Three optics on the bench need an upright each: two mirrors and one thin beam splitter. I want one design for all, 1,800 a year.

Datum is the bench top, directly below the optic's axis, which is 72 mm up. The bench has M4 threads 20 mm to either side and 17 mm in front of the upright's front face.

A mirror sits in a round cell, 55 mm across, about 90 g together, with its centre of mass 15 mm in front. The cell has three M3 threads on a 20 mm radius: one level with the axis, the others 120 degrees apart. Sprung screws through the upright will tilt it, and their heads must be reachable from behind.

The splitter is a silica plate, 36 mm across and 1 mm thick, cemented on the front. The middle 16 mm of a beam must pass through it at 45 degrees.

One folded angle serves all three. It is laser-cut from 2 mm DC01 steel, bent once and blackened against reflections. Being cut flat, the screw holes and the aperture keep their places relative to each other.

The wall is 52 mm wide and 98 mm high, 26 mm beyond the axis on three sides, so the outer adjusting hole keeps 4.3 mm of metal to the edge. The foot points forward under the optic, which leaves the back free for a hex key.

The aperture is 28 mm. At 45 degrees, and less the sheet's thickness, about 18 mm of beam passes, and the 36 mm plate still has a 4 mm land for cement. The adjusting holes stay 4.3 mm clear of the aperture.

The mirror's 0.9 N acts 16 mm from the wall's middle and tilts it by roughly 0.2 mrad. That is constant, so it goes away in alignment. The 5 mm foot holes allow the stand to be turned slightly before tightening.

The model, in CadQuery:

```python
"""Optic stand."""

from math import cos, radians, sin
import cadquery as cq

THICK = 2
AXIS = 72
STAND_FEET = [(-20, -17), (20, -17)]
ADJUST_R = 20
ADJUSTERS = [(ADJUST_R * sin(radians(a)), AXIS + ADJUST_R * cos(radians(a))) for a in (90, 210, 330)]

low = 0
feet = STAND_FEET
hole = 5

back = feet[0][1] - 8
top = AXIS + 26
bend = 2 * THICK  # outer bend radius; the inner one is THICK

result = (
    cq.Workplane("YZ", origin=(-26, 0, 0))
    .moveTo(back, low)
    .lineTo(THICK - bend, low)
    .tangentArcPoint((THICK, low + bend), relative=False)
    .lineTo(THICK, top)
    .lineTo(0, top)
    .lineTo(0, low + bend)
    .tangentArcPoint((THICK - bend, low + THICK), relative=False)
    .lineTo(back, low + THICK)
    .close()
    .extrude(52)
    .copyWorkplane(cq.Workplane("XY", origin=(0, 0, low)))
    .pushPoints(feet)
    .circle(hole / 2)
    .cutBlind(THICK)
    .copyWorkplane(cq.Workplane("XZ"))
    .pushPoints([(0, AXIS)])
    .circle(28 / 2)
    .cutBlind(-THICK)
    .copyWorkplane(cq.Workplane("XZ"))
    .pushPoints(ADJUSTERS)
    .circle(3.4 / 2)
    .cutBlind(-THICK)
)
```
